Two of these hold the battery down in the carrier; 120 a year. Heights are from the surface that the strap's feet stand on.

The battery weighs 38 kg, is 220 mm wide in the direction of the strap, and its top is 128.3 mm up. A 6 mm foam pad lies between battery and strap and should end up squeezed to 4 mm. M6 threads wait 150 mm either side of the battery's middle, reached from above. The deck's underside is 157.9 mm up.

In a hard stop with the carrier empty, at 3 m/s², the battery pushes along the strap's length, and nothing else stops it within the first 13 mm, so each strap takes about 57 N. Fitters remove the straps whenever the battery is changed. The bay is dry.

A strip 40 mm wide, folded four times into a hat, holds the battery both down and sideways. I use S235, 3.04 mm, laser-cut and zinc plated, since paint would chip each time the strap comes off.

The top's underside is 132.3 mm above the feet, which squeezes the foam from 6 to 4 mm. The strap's top stays 22 mm below the deck. The legs stand 1.5 mm clear of the battery on each side, close enough to stop it sliding. If one leg took the 57 N alone at full height, it would see 57 × 132 / 62 = 121 MPa.

Four bends add up their errors, so the screw holes are slots, 9.6 × 6.6 mm, lying along the strap. The feet run to 169 mm from the middle, 19 mm past the screws.

The part in FreeCAD (millimetres):

```python
"""Battery strap."""

import math

import FreeCAD as App
import Part
from FreeCAD import Vector

SHEET = 3.04
SLAB = 12.7
TUBE_W = 38.1
TUBE_H = 63.5
CLEAR = {3: 3.4, 4: 4.5, 5: 5.5, 6: 6.6, 8: 9, 10: 11}  # clearance holes, ISO 273 medium
RIVET_HEAD_T = 1.5
SLOT = 3  # takes up what bends stray
CASTER_H = 155
LOW_UNDER = CASTER_H + SLAB
BED_Z = LOW_UNDER + TUBE_H
BUFFER_Y = 130
BAY_END_Y = 430
RIVET_Z = BED_Z + RIVET_HEAD_T  # top of the rivet nuts with the M6 threads, from the floor; the strap's feet stand one sheet higher
BATTERY = (560, 220, 185)
MAT_T = 3
TRAY_Z = 173
STRAP_W = 40
BATTERY_Z = TRAY_Z + SHEET + MAT_T
FOAM_SQUEEZED = 4
STRAP_Z, STRAP_UNDER = RIVET_Z + SHEET, BATTERY_Z + BATTERY[2] + FOAM_SQUEEZED
BAY_HALF = (BAY_END_Y - BUFFER_Y) / 2
X = Vector(1, 0, 0)


def folded(path, thickness):
    """The section of a sheet that is folded square along the path, its middle line; the inner radius is one thickness."""
    points = [Vector(0, y, z) for y, z in path]
    across = [X.cross((b - a).normalize()) * (thickness / 2) for a, b in zip(points, points[1:])]
    shifts = [across[0]] + [a + b for a, b in zip(across, across[1:])] + [across[-1]]
    left, right = [(points[0] + shifts[0], 0)], [(points[0] - shifts[0], 0)]
    for k in range(1, len(points) - 1):
        inner, outer = (left, right) if across[k - 1].cross(across[k]).x > 0 else (right, left)
        sign = 1 if inner is left else -1
        inner.append((points[k] + shifts[k] * sign, thickness))
        outer.append((points[k] - shifts[k] * sign, 2 * thickness))
    left.append((points[-1] + shifts[-1], 0))
    right.append((points[-1] - shifts[-1], 0))

    outline = right + left[::-1]
    corners = []  # start, middle and end of each corner's arc, and its radius
    for k, (p, r) in enumerate(outline):
        before = (outline[k - 1][0] - p).normalize()
        after = (outline[(k + 1) % len(outline)][0] - p).normalize()
        middle = p + (before + after) * (r * (1 - math.sqrt(0.5)))
        corners.append((p + before * r, middle, p + after * r, r))

    edges = []
    for corner, following in zip(corners, corners[1:] + corners[:1]):
        start, middle, stop, r = corner
        if r:
            edges.append(Part.Arc(start, middle, stop).toShape())
        edges.append(Part.LineSegment(stop, following[0]).toShape())
    return Part.Face(Part.Wire(edges))


def slot(length, width, height):
    """A slot along y, with the length between the centres of its ends."""
    y, r = length / 2, width / 2
    edges = [
        Part.LineSegment(Vector(r, -y, 0), Vector(r, y, 0)).toShape(),
        Part.Arc(Vector(r, y, 0), Vector(0, y + r, 0), Vector(-r, y, 0)).toShape(),
        Part.LineSegment(Vector(-r, y, 0), Vector(-r, -y, 0)).toShape(),
        Part.Arc(Vector(-r, -y, 0), Vector(0, -y - r, 0), Vector(r, -y, 0)).toShape(),
    ]
    return Part.Face(Part.Wire(edges)).extrude(Vector(0, 0, height))


mid, leg, end = SHEET / 2, BATTERY[1] / 2 + SHEET, BAY_HALF + TUBE_W / 2
top = STRAP_UNDER - STRAP_Z + mid
section = folded([(-end, mid), (-leg, mid), (-leg, top), (leg, top), (leg, mid), (end, mid)], SHEET)
strap = section.translated(Vector(-STRAP_W / 2, 0, 0)).extrude(Vector(STRAP_W, 0, 0))
for y in (-BAY_HALF, BAY_HALF):
    strap = strap.cut(slot(SLOT, CLEAR[6], SHEET).translated(Vector(0, y, 0)))

result = strap
Part.show(result)
```
